- Scoop of an avalanche shovel that also works as a hoe; 20,000 a year.
- Datum: middle of the cutting edge, on the digging face. The shaft's socket sits behind the blade. The centre of its mouth is 283 mm back and 58 mm up, and its axis rises at 28° away from the edge.
- The socket is 88 mm long. It reaches 19.8 mm in front of its axis and 22.9 mm behind. Its joining lips span 35 mm, 8 mm behind the axis.
- Levering puts 220 N m into the socket; as a hoe the edge drags 200 N.
- A boot needs 60 mm of tread each side, square to the socket.
- Lashing points for 6 mm cord on both sides.
- Pack pocket: 330 x 280 mm. Mass matters.
- Wet snow and ice, -30 °C.

Low mass and 220 N m call for thin sheet with deep shape. I press 1.6 mm 6061 soft in matched dies and harden it to T6 after the socket is welded in, since welding would undo earlier hardening.

The floor is flat for 166 mm, then curves at 170 mm radius until it runs parallel to the socket. A central ridge 38.4 mm high clears the socket's front by 0.5 mm and gives its lips two flanks to meet. It fades out 69 mm from the edge, leaving the front smooth. Two ribs on each side, 2.5 mm high, stiffen the panels.

The side walls flare by 33°, so they leave the punch, and make the blade 250 mm wide. Each has two 13.5 x 7.5 mm slots for cord. The shoulders give 70 mm of tread each, square to the socket. A 20° bevel under the edge leaves a 0.8 mm land that is safe to handle. A U-shaped window in the ridge shows the socket.

The model, in FreeCAD:

```python
"""Blade."""

import math
import FreeCAD as App
import Part
from FreeCAD import Vector

SHEET = 1.6
BLADE_RUN = 299  # edge to tread, along the floor
FLAT_TO, BEND_R, LIFT = 166, 170, 28  # the floor is flat, then curves up to the socket's angle
WALL_FLARE, WALL_BLEND, WALL_DRAWN = 33, 9, 46
RIB_X = (46, 79)
STEP_AT, STEP_RUN = 286, 7  # the pressed step under each shoulder
EDGE_SWEEP, EDGE_R = 6, 250
BEVEL, EDGE_LAND = 20, 0.8  # ground on the underside, and left blunt enough to handle
WINDOW_W, WINDOW_DEPTH = 28, 23
LASH_L, LASH_W = 13.5, 7.5
LASH_HOLES = [((63, 15.5), 3), ((247, 38), 20)]  # (y, z) and slope
RIM = [(8, 6), (54, 23), (125, 27), (232, 47.5), (296, 48)]  # top of the side walls (y, z)
RIM_R = [12, 500, 150]
CORNER_AT, CORNER_R = (89, 270), 21.5  # in plan, where tread and rim meet
WALL_FROM = 99  # the side cams reach in to here
BLADE_ROWS = [
    (69, 0, 9, 16, 4, 0, 105),
    (84, 4, 9.5, 18, 4, 0, 104.6),
    (100, 7, 10, 20, 4, 0, 104),
    (116, 10, 10.5, 21.5, 4, 0.1, 103.2),
    (133, 13, 11.5, 22, 6, 0.7, 102.2),
    (150, 17, 12.5, 22, 8, 1.6, 101.2),
    (166, 22.5, 13.5, 21, 9.5, 2.1, 100),
    (183, 28, 14.5, 20.3, 10.5, 2.5, 99.3),
    (200, 33, 15.4, 19.6, 11, 2.5, 98.8),
    (216, 36.4, 15.9, 19.1, 11, 2.5, 98.6),
    (232, 38, 16, 19, 11, 2.5, 98.6),
    *[(run, 38.4, 16, 19, 11, 2.5, 98.6) for run in (249, 265, 281)],
]


def sin(degrees):
    return math.sin(math.radians(degrees))


def cos(degrees):
    return math.cos(math.radians(degrees))


def tan(degrees):
    return math.tan(math.radians(degrees))


def floor_plane(run):
    """The plane square to the blade's floor, run from the edge; its y points out of the scoop."""
    turn = min(max(math.degrees((run - FLAT_TO) / BEND_R), 0), LIFT)
    straight = run - FLAT_TO - BEND_R * math.radians(turn)
    origin = Vector(
        0, FLAT_TO + BEND_R * sin(turn) + straight * cos(turn), BEND_R * (1 - cos(turn)) + straight * sin(turn)
    )
    return App.Placement(origin, App.Rotation(Vector(1, 0, 0), 90 + turn))


def skin(corners, depth):
    """Lines and blends across the blade, depth under the scoop's face, through the corners (x, height, blend) of one half."""
    corners = [(-x, h, blend) for x, h, blend in corners[::-1]] + corners
    points = [Vector(x, h, 0) for x, h, _ in corners]
    ways = [(b - a).normalize() for a, b in zip(points, points[1:])]
    under = [Vector(way.y, -way.x, 0) * depth for way in ways]
    edges, last = [], points[0] + under[0]
    for i in range(1, len(points) - 1):
        before, after, blend = ways[i - 1], ways[i], corners[i][2]
        enter, leave = points[i] - before * blend + under[i - 1], points[i] + after * blend + under[i]
        middle = points[i] + (under[i - 1] + under[i]) * (1 / (1 + before.dot(after)))
        curve = Part.BezierCurve()
        curve.setPoles([enter, middle, leave])
        edges += [Part.makeLine(last, enter), curve.toShape()]
        last = leave
    return edges + [Part.makeLine(last, points[-1] + under[-1])]


def sheet_section(run, corners):
    front, back = skin(corners, 0), skin(corners, SHEET)
    start = Part.makeLine(back[0].firstVertex().Point, front[0].firstVertex().Point)
    end = Part.makeLine(front[-1].lastVertex().Point, back[-1].lastVertex().Point)
    section = Part.Wire(front + [end] + back[::-1] + [start])
    section.Placement = floor_plane(run)
    return section


def side_wall(foot):
    return [(foot, 0, WALL_BLEND), (foot + WALL_DRAWN * tan(WALL_FLARE), WALL_DRAWN, 0)]


def blade_corners(run, height, crown, foot, rib_w, rib_h, wall):
    """Ridge, two ribs and side wall; past the step the panel between the ribs is level with them."""
    panel = (1 + sin(min(max(180 * (run - STEP_AT) / STEP_RUN, -90), 90))) / 2
    flank = math.hypot(foot - crown, height)
    corners = [(crown, height, 0.38 * flank), (foot, 0, 0.42 * flank)]
    for x, inside, outside in zip(RIB_X, (0, panel), (panel, 0)):
        for across, level in ((-0.72, inside), (-0.28, 1), (0.28, 1), (0.72, outside)):
            corners.append((x + across * rib_w, level * rib_h, 0.16 * rib_w))
    return corners + side_wall(wall)


def blade_form():
    """The untrimmed form in its three stretches: smooth front, ribbed scoop, and shoulder."""
    front, wall, (last, *top) = BLADE_ROWS[0][0], BLADE_ROWS[0][-1], BLADE_ROWS[-1]
    shoulder = [(run, *top) for run in range(last, BLADE_RUN + 1, 2)]
    lofts = [
        Part.makeLoft([sheet_section(row[0], blade_corners(*row)) for row in rows], True, False, False, 8)
        for rows in (BLADE_ROWS, shoulder)
    ]
    smooth = Part.Face(sheet_section(front, side_wall(wall))).extrude(Vector(0, -front - 20, 0))
    return smooth.fuse(lofts)


def leading_edge(reach=115):
    tip = -EDGE_R * (1 / cos(EDGE_SWEEP) - 1)
    arc_x, arc_y = EDGE_R * sin(EDGE_SWEEP), EDGE_R * (1 - cos(EDGE_SWEEP))
    left, right = Vector(-arc_x, arc_y, 0), Vector(arc_x, arc_y, 0)
    return Part.Wire([
        Part.makeLine(Vector(-reach, tip + reach * tan(EDGE_SWEEP), 0), left),
        Part.Arc(left, Vector(0, 0, 0), right).toShape(),
        Part.makeLine(right, Vector(reach, tip + reach * tan(EDGE_SWEEP), 0)),
    ])


def slot(at, length, width, slope):
    """A flat slot, its length taken over the round ends."""
    x, r = (length - width) / 2, width / 2
    outline = [
        Part.LineSegment(Vector(-x, -r, 0), Vector(x, -r, 0)),
        Part.Arc(Vector(x, -r, 0), Vector(x + r, 0, 0), Vector(x, r, 0)),
        Part.LineSegment(Vector(x, r, 0), Vector(-x, r, 0)),
        Part.Arc(Vector(-x, r, 0), Vector(-x - r, 0, 0), Vector(-x, -r, 0)),
    ]
    face = Part.Face(Part.Wire([curve.toShape() for curve in outline]))
    face.Placement = App.Placement(Vector(*at, 0), App.Rotation(Vector(0, 0, 1), slope))
    return face


def wall_trim():
    """What the cam punches take from each side wall, as (y, z): all over the rim, and the lashing holes."""
    points = [Vector(y, z, 0) for y, z in RIM]
    edges, last = [], points[0]
    for a, corner, b, radius in zip(points, points[1:], points[2:], RIM_R):
        before, after = (corner - a).normalize(), (b - corner).normalize()
        half = math.degrees(before.getAngle(after)) / 2
        enter, leave = corner - before * (radius * tan(half)), corner + after * (radius * tan(half))
        middle = corner + (after - before).normalize() * (radius * (1 / cos(half) - 1))
        edges += [Part.makeLine(last, enter), Part.Arc(enter, middle, leave).toShape()]
        last = leave
    over = [last, points[-1], Vector(RIM[-1][0], 110, 0), Vector(RIM[0][0], 110, 0), points[0]]
    rim = Part.Face(Part.Wire(edges + Part.makePolygon(over).Edges))
    return [rim] + [slot(at, LASH_L, LASH_W, slope) for at, slope in LASH_HOLES]


def ridge_window():
    """The U in which the socket shows, in plan."""
    crown = floor_plane(BLADE_RUN - WINDOW_DEPTH).multVec(Vector(0, BLADE_ROWS[-1][1], 0))
    return slot((0, crown.y + WINDOW_DEPTH * 1.5), WINDOW_DEPTH * 3, WINDOW_W, 90)


blade = blade_form()
for side in (1, -1):
    # turned so that the trim's x and y run along y and z
    blade = blade.cut([
        face.rotated(Vector(0, 0, 0), Vector(1, 1, 1), 120)
        .translated(Vector(side * WALL_FROM, 0, 0))
        .extrude(Vector(side * 50, 0, 0))
        for face in wall_trim()
    ])
blade = blade.cut(ridge_window().extrude(Vector(0, 0, 100)))

# the shoulders' corners
corner_base = Vector(*CORNER_AT, -100)
corner = Part.makeBox(2 * CORNER_R, 2 * CORNER_R, 200, corner_base).cut(
    Part.makeCylinder(CORNER_R, 200, corner_base)
)
blade = blade.cut(corner).cut(corner.mirror(Vector(0, 0, 0), Vector(1, 0, 0)))

# leading edge
edge = leading_edge()
a, b = edge.OrderedVertexes[0].Point, edge.OrderedVertexes[-1].Point
ahead = Part.makePolygon([
    b,
    Vector(b.x + 30, b.y, 0),
    Vector(b.x + 30, -30, 0),
    Vector(a.x - 30, -30, 0),
    Vector(a.x - 30, a.y, 0),
    a,
])
waste = Part.Face(Part.Wire(edge.Edges + ahead.Edges))
blade = blade.cut(waste.translated(Vector(0, 0, -60)).extrude(Vector(0, 0, 120)))

# its bevel
inward = Vector(sin(EDGE_SWEEP), cos(EDGE_SWEEP), 0)
section = [(-1, -EDGE_LAND + tan(BEVEL)), (-1, -4), ((4 - EDGE_LAND) / tan(BEVEL), -4)]
corners = [a + inward * x + Vector(0, 0, z) for x, z in section]
bevel = edge.makePipeShell([Part.makePolygon(corners + corners[:1])], True, False, 1)

result = blade.cut(bevel)
Part.show(result)
```
